- First of four numbered jaws of a self-centring lathe chuck; the others close with it at 90°.
- Work: bars of 3 to 30 mm, bores of 35 to 80 mm. Tip travel: 1.25 to 18 mm from the axis.
- Slot in the chuck's face: 13.5 mm wide. Tongues from 3.5 to 10 mm below the face narrow it to 8 mm.
- Scroll: face 12.5 mm below the chuck's face; spiral groove 3.1 mm wide and deep, 6 mm lead, between 18 and 35 mm radius. Its arcs are centred 0.95 mm beside the axis.
- With the tip 11 mm from the axis, groove middles lie at 19, 25 and 31 mm.
- Grip: 4 kN, on at least two teeth.
- 1,000 a year, among chips.

Hard wear on guides, teeth and tip calls for 16MnCr5: milled from bar, case-hardened, then ground, the gripping faces last with all four jaws in their chuck.

The tip narrows to 2.5 mm between 45° bevels, so four jaws can close on a 3 mm bar. Two steps fall outward, 13 and 28 mm from the tip. Their outer walls grip bores of 29 to 62 and 59 to 92 mm.

Side grooves 6.55 mm high run on the tongues with 0.05 mm of play and take the tipping.

Six teeth, 6 mm apart, start 2 mm from the tip, so the spiral finds teeth at both ends of the travel. Each is a crescent: 18 mm radius outside and 35 mm inside, so it fits the tightest and the widest turn. At 2 kN a tooth, the root, 2.9 mm thick in the middle and thinner at its ends, bends to about 180 MPa.

One dot marks it as jaw 1.

CAD program (FreeCAD, mm):

```python
"""Jaw 1. Its steps fall outward. x is counted from the tip, z from the chuck's face; GUIDE_Z and CAVITY_Z from the chuck's back."""

import FreeCAD as App
import Part
from FreeCAD import Vector
from math import pi

CHUCK_L = 46
JAWS = 4
SLOT_W = 13.5
GUIDE_Z = (36, 42.5)
CAVITY_Z = 33.5
HUB_D = 36
RUN = 0.05  # play of the running fits
DOT_D = 1.8
DOT_PITCH = 2.8
SCROLL_D = 70
LEAD = 6
SPIRAL_OFFSET = LEAD / (2 * pi)  # its centre of curvature lies so far beside the axis
JAW_L, JAW_W, JAW_WEB, JAW_TIP_W = 40, SLOT_W - RUN, 7, 2.5
STEP_X, STEP_H = (13, 28), 6.5
JAW_TOP = 3 * STEP_H
JAW_BASE = CAVITY_Z - CHUCK_L + 0.2
SERRATION_W, SERRATION_DEPTH, RISER_GROOVES, TIP_GROOVES = 1.5, 0.8, (0, 3.2), (4, 9, 14)
TEETH, TOOTH_W, TOOTH_H, FIRST_TOOTH = 6, 2.9, 2.8, 2  # two teeth of every jaw bear up to the widest grip
SHUT_R = JAW_TIP_W / 2


def dots(number):
    """The places of a row of dots along y."""
    return [Vector(0, (n - (number - 1) / 2) * DOT_PITCH, 0) for n in range(number)]


JAW_BEVEL = (JAW_W - JAW_TIP_W) / 2
JAW_OUTLINE = [(0, -JAW_TIP_W / 2), (JAW_BEVEL, -JAW_W / 2), (JAW_L, -JAW_W / 2),
               (JAW_L, JAW_W / 2), (JAW_BEVEL, JAW_W / 2), (0, JAW_TIP_W / 2)]
CONVEX_R, CONCAVE_R = HUB_D / 2, SCROLL_D / 2  # crescent teeth suit both the tightest and the widest turn


def jaw_teeth(number):
    """The middles of a jaw's teeth: each jaw's lie a quarter of the lead beyond the last one's."""
    return [FIRST_TOOTH + LEAD * (n + (number - 1) / JAWS) for n in range(TEETH)]


def cylinder(radius, height, centre):
    """An upright cylinder with its seam on the -x side, clear of the jaw."""
    return Part.makeCylinder(radius, height, centre).rotated(centre, Vector(0, 0, 1), 180)


def ring(x, z, height):
    """All that lies beyond x, round the axis of the work that the shut jaws hold."""
    centre = Vector(-SHUT_R, 0, z)
    return cylinder(2 * JAW_L, height, centre).cut(cylinder(x + SHUT_R, height, centre))


number = 1

points = [Vector(x, y, JAW_BASE) for x, y in JAW_OUTLINE]
outline = Part.Face(Part.makePolygon(points + points[:1]))
jaw = outline.extrude(Vector(0, 0, JAW_TOP - JAW_BASE))

tooth_z = JAW_BASE - TOOTH_H
tooth_room = outline.translated(Vector(0, 0, -TOOTH_H)).extrude(Vector(0, 0, TOOTH_H))
teeth = []
for x in jaw_teeth(number):
    convex = cylinder(CONVEX_R, TOOTH_H, Vector(x + TOOTH_W / 2 - CONVEX_R, SPIRAL_OFFSET, tooth_z))
    concave = cylinder(CONCAVE_R, TOOTH_H, Vector(x - TOOTH_W / 2 - CONCAVE_R, SPIRAL_OFFSET, tooth_z))
    teeth.append(convex.cut(concave).common(tooth_room))
jaw = jaw.multiFuse(teeth).removeSplitter()

for y in (-JAW_WEB / 2 - JAW_W, JAW_WEB / 2):
    jaw = jaw.cut(Part.makeBox(JAW_L, JAW_W, GUIDE_Z[1] - GUIDE_Z[0] + RUN,
                               Vector(0, y, GUIDE_Z[0] - CHUCK_L - RUN / 2)))

for n, x in enumerate(STEP_X, 1):
    step_z = JAW_TOP - n * STEP_H
    jaw = jaw.cut(ring(x, step_z, STEP_H))
    for z in RISER_GROOVES:
        jaw = jaw.cut(ring(x - SERRATION_DEPTH, step_z + z, SERRATION_W))

for z in TIP_GROOVES:
    jaw = jaw.cut(Part.makeBox(SERRATION_DEPTH, JAW_W, SERRATION_W, Vector(0, -JAW_W / 2, z)))

for dot in dots(number):
    tip = Vector(JAW_L / 2, 0, JAW_TOP - STEP_H - DOT_D / 2) + dot
    jaw = jaw.cut(Part.makeCone(0, DOT_D / 2, DOT_D / 2, tip))

result = jaw.removeSplitter()
Part.show(result)
```
